Where a servo's lead leaves the case, a tug or a sharp bend must not reach the soldered joints inside. Design the piece that protects it.
- Lead: flat ribbon of three wires, 3.9 x 1.3 mm, lying flat.
- Case: a 1.2 mm wall with an opening 6.0 wide and 2.6 mm high, corners 0.5 mm, centred on the lead. The wall is split across the opening, so the piece can be laid in and clamped by the case's four screws.
- Inside, around the lead's centre: 2.6 mm free below, 3.9 mm above and 4.3 mm to each side.
- Outside, it may reach 8 mm from the wall, and has to bend when the servo is tipped into its tray.
- Outdoors, -10 to 50 °C. One per servo, 30,000 a year.

It has to bend with the lead and be squeezed by the case, so I mould it in soft TPE. The neck is 6 x 3 mm in an opening only 2.6 mm high. Closing the case squeezes it by 0.4 mm, and that presses it onto the ribbon. The slot through it, 3.75 x 1.15 mm, is already 0.15 mm under the ribbon's size each way.

A flange on each side of the wall, 7.4 x 4.4 mm, takes a pull or push. They stand 1.3 mm apart for the 1.2 mm wall, and the inner one is 1 mm thick.

The outer flange runs on as a 5 mm boot that narrows to 5.8 x 3.1 mm, so the lead bends gradually instead of over the edge of the case. A side core forms the ribbon's slot in the mould.

CAD program (build123d, mm):

```python
"""Strain relief. Origin: on the lead, in the outer face of the case. Its two flanges take the wall between them."""

from build123d import *

WALL = 1.2
END_PLAY = 0.05
RELIEF_NECK_W = 6
RELIEF_NECK_H = 3
RELIEF_FLANGE = 0.7
RELIEF_FLANGE_T = 1.0
RELIEF_BOOT_L, RELIEF_TIP_W, RELIEF_TIP_H, RELIEF_R = 5, 5.8, 3.1, 0.8
WIRE_GRIP = 0.15
WIRE_D = 1.3


def ribbon_section(y):
    with BuildSketch(Plane.XZ.offset(-y), mode=Mode.PRIVATE) as section:
        SlotOverall(3 * WIRE_D - WIRE_GRIP, WIRE_D - WIRE_GRIP)
    return section.sketch


flange = RELIEF_NECK_W + 2 * RELIEF_FLANGE, RELIEF_NECK_H + 2 * RELIEF_FLANGE
gap = WALL + 2 * END_PLAY
with BuildPart() as relief:
    for y, size in ((0, flange), (RELIEF_BOOT_L, (RELIEF_TIP_W, RELIEF_TIP_H))):
        with BuildSketch(Plane.XZ.offset(-y)):
            RectangleRounded(*size, RELIEF_R + RELIEF_FLANGE / 2)
    loft()
    with BuildSketch(Plane.XZ):
        RectangleRounded(RELIEF_NECK_W, RELIEF_NECK_H, RELIEF_R)
    extrude(amount=gap)
    with BuildSketch(Plane.XZ.offset(gap)):
        RectangleRounded(*flange, RELIEF_R + RELIEF_FLANGE)
    extrude(amount=RELIEF_FLANGE_T)
    extrude(ribbon_section(0), RELIEF_BOOT_L, both=True, mode=Mode.SUBTRACT)

result = relief.part
```
